This part carries the twenty locking balls of a robot hand's wrist and centres the hand in the arm. Heights are from the arm socket's floor, on which its end face rests.

- Socket: bore 36.5 H7, groove 37.6 mm across at 5.7 mm.
- Hand's stub: M28 × 0.5 thread up to 2.1 mm, then a 29 mm shoulder at 3 mm.
- Lock nut inside: skirt 33.9 mm across, its end at 4 mm, dropping to 3 mm on release. It drives the balls (2.381 mm) out to a 17.6 mm radius at 5.75 mm, and lets them sink inward when slack.
- Two rings of 35.1 mm bore wait round the nut. Your part is pressed into them from below; they then fill 7.1 to 9.7 mm and close the top.

The balls are first set round the nut in grease, and your part is pushed over them from below. They must not fall out with the hand off the arm. The end face takes 1.2 kN. It is screwed on from that end. 1,000 a year.

The balls' load runs from nut to groove, so the cage only guides them, and 7075 is enough. It is turned and threaded from tube, then the pockets are milled, and it is hard anodised against wear.

The outside is 36.48 mm, 0.02 mm under the socket's bore, with a taper from 35 mm over the first 2 mm to find the way in. The bore is 34 mm round the skirt.

Each pocket is 2.5 mm wide and open at the top and inward, so the cage slides up over balls already in place. A ball cutter sinks it from above and stops short of breaking out fully: the window in the outside is 2.2 mm wide, less than a ball, which stands 0.55 mm out and stays in.

Eight shallow notches in the end face take a spanner. About 270 mm² of face remains, so 1.2 kN gives 4.4 MPa. The slotted neck, 35.14 mm across, grips the two rings.

CAD program (FreeCAD, mm):

```python
"""Ball cage. Each ball lies loose in a pocket whose window is narrower than the ball, and stands 0.55 out of it. The pilot takes side loads, and the preloaded end face the moment.
The arm's socket has a bore of 36.5 H7, 9.5 deep, with a hardened groove of R1.25 and 37.6 across whose middle is 5.7 above its floor"""

import FreeCAD as App
import Part
from FreeCAD import Vector

LEAD_IN = 0.3
STUB_THREAD_D = 28
SHOULDER_Z = 3
BALLS = 20
BALL_CIRCLE_R = 17.6
BALL_Z = 5.75
POCKET_D, POCKET_END = 2.5, BALL_CIRCLE_R + 0.05
CAGE = [(35, 0), (36.48, 2), (36.48, 7.1)]  # diameter, z; the pilot is 36.5 g6
CAGE_NOTCHES, CAGE_NOTCH = 8, (6, 0.8, 18.2)  # in its end, for the spanner that screws it on: diameter, depth, radius of their centres
SKIRT_D = 33.9
RING_BORE = SKIRT_D + 0.1
NECK_D = 35.14
NECK_TOP = 9.6
SEAM_ANGLE = 2  # puts the seam of the round faces in a pocket, so that it splits no face of the neck

ORIGIN, AXIS_Z = Vector(0, 0, 0), Vector(0, 0, 1)


def turned(steps):
    """The half section of a round piece on Z, from (diameter, z) corners."""
    points = [Vector(d / 2, 0, z) for d, z in steps]
    return Part.Face(Part.makePolygon(points + points[:1]))


def neck_steps():
    return [(NECK_D, CAGE[-1][1]), (NECK_D, NECK_TOP - LEAD_IN), (NECK_D - LEAD_IN, NECK_TOP)]


r = POCKET_D / 2
floor_z = BALL_Z - r
x0, x1 = POCKET_END - 2, POCKET_END  # centres of the slot's ends
slot = Part.Wire([
    Part.LineSegment(Vector(x0, -r, floor_z), Vector(x1, -r, floor_z)).toShape(),
    Part.Arc(Vector(x1, -r, floor_z), Vector(x1 + r, 0, floor_z), Vector(x1, r, floor_z)).toShape(),
    Part.LineSegment(Vector(x1, r, floor_z), Vector(x0, r, floor_z)).toShape(),
    Part.Arc(Vector(x0, r, floor_z), Vector(x0 - r, 0, floor_z), Vector(x0, -r, floor_z)).toShape(),
])
pocket = Part.Face(slot).extrude(Vector(0, 0, NECK_TOP))
pocket = pocket.makeFillet(r - 0.01, [e for e in pocket.Edges if e.CenterOfMass.z < floor_z + 0.01])

section = turned([(STUB_THREAD_D, 0), *CAGE, *neck_steps(), (RING_BORE, NECK_TOP), (RING_BORE, SHOULDER_Z), (STUB_THREAD_D, SHOULDER_Z)])
cage = section.rotated(ORIGIN, AXIS_Z, SEAM_ANGLE).revolve(ORIGIN, AXIS_Z, 360)
cage = cage.cut([pocket.rotated(ORIGIN, AXIS_Z, i * 360 / BALLS) for i in range(BALLS)])

notch = Part.makeCylinder(CAGE_NOTCH[0] / 2, CAGE_NOTCH[1], Vector(CAGE_NOTCH[2], 0, 0))
cage = cage.cut([notch.rotated(ORIGIN, AXIS_Z, (i + 0.5) * 360 / CAGE_NOTCHES) for i in range(CAGE_NOTCHES)])

result = cage
Part.show(result)
```
